- End cover of a small robot-joint motor. Supports the rotor's rear bearing and carries the brake.
- Datum: the outer face, on the motor's axis; depths run inward, and angles run counter-clockwise as seen from outside.
- Motor can: aluminium, 44.8 mm outside, 41 mm bore, 6 mm deep. The cover must stay in it without screws.
- Bearing: 21 mm outside, 5 mm wide, from 2 to 7 mm deep. Its outer ring must slide.
- Wave washer: 20.6 mm outside, 17 mm bore, at 1 to 2 mm deep. It pushes the bearing inward with 25 N.
- Brake on the outer face: three M2.5 screws on a 36 mm circle at 0°, 120° and 240°; up to 0.25 N m.
- Motor leads leave through a 4 mm sleeve at radius 17.5, at 90°.
- Three per arm, 600 a year.

The rotor runs true only if the bearing's seat is concentric with the can. So the shield is turned from 6061, with rim and seat cut in one chucking.

The rim is 41.06 mm for a press fit in the 41 mm bore. Being aluminium like the can, it keeps its grip when the motor warms up.

The seat is 21.01 mm, which lets the bearing slide under the washer's push. The press fit takes part of that play. Its pressure is 0.06 / 41 × 69 000 / (11.3 + 1.7) = 7.8 N/mm², where 11.3 and 1.7 stand for the give of the can and of the shield. It closes the seat by 21 × 2 × 7.8 / (69 000 × (1 - (21 / 41)²)) = 0.006 mm. That leaves 0.004 mm round a 21 mm bearing, so the seat must not be cut smaller than 21.01 mm. A 1 mm lip with an 18.5 mm opening holds the washer's outer edge. With the shield 6 mm thick, the bearing sits in the seat over 3.7 of its 5 mm, up to the chamfer at the seat's mouth.

The brake's three threads go right through. Its torque puts only 0.25 / 3 / 0.018 = 4.6 N on each screw. The hole for the leads lies between two of them and leaves 1 mm of metal to the rim.

CAD program (CadQuery, mm):

```python
"""Rear shield. z = 0 is the outer face, and z runs inward. The holes' angles are seen from outside, so the leads' hole, at 90 degrees, lies at -y."""

import cadquery as cq

PRESS = 0.02
NIP = 0.01
SMALL_LEAD = 0.3
B6801 = (12, 21, 5)
SCREW = 2.5
BRAKE_CIRCLE = 36
LEAD_R = 17.5
NOTCH = 5
LEAD_ANGLE = 90
SHIELD_D = 41
SHIELD_T = 6

SHIELD_LIP = 1  # the wave washer lies on it, and the rear bearing slides in the seat

seat_r = (B6801[1] + NIP) / 2
outer_r = (SHIELD_D + 3 * PRESS) / 2
lip_r = (B6801[1] - 2.5) / 2
SHIELD_SECTION = [(seat_r, SHIELD_T), (outer_r, SHIELD_T), (outer_r, 0), (lip_r, 0), (lip_r, SHIELD_LIP), (seat_r, SHIELD_LIP)]

piece = (
    cq.Workplane("XZ")
    .polyline(SHIELD_SECTION)
    .close()
    .revolve(360, (0, 0), (0, 1))
    .faces(">Z")
    .edges()
    .chamfer(SMALL_LEAD)
)

# brake's screws and the leads' hole
piece = (
    piece.copyWorkplane(cq.Workplane("XY"))
    .polarArray(BRAKE_CIRCLE / 2, 0, 360, 3)
    .circle(SCREW / 2)
    .cutBlind(SHIELD_T)
    .polarArray(LEAD_R, -LEAD_ANGLE, 360, 1)
    .circle((NOTCH - 1) / 2)
    .cutBlind(SHIELD_T)
)

result = piece
```
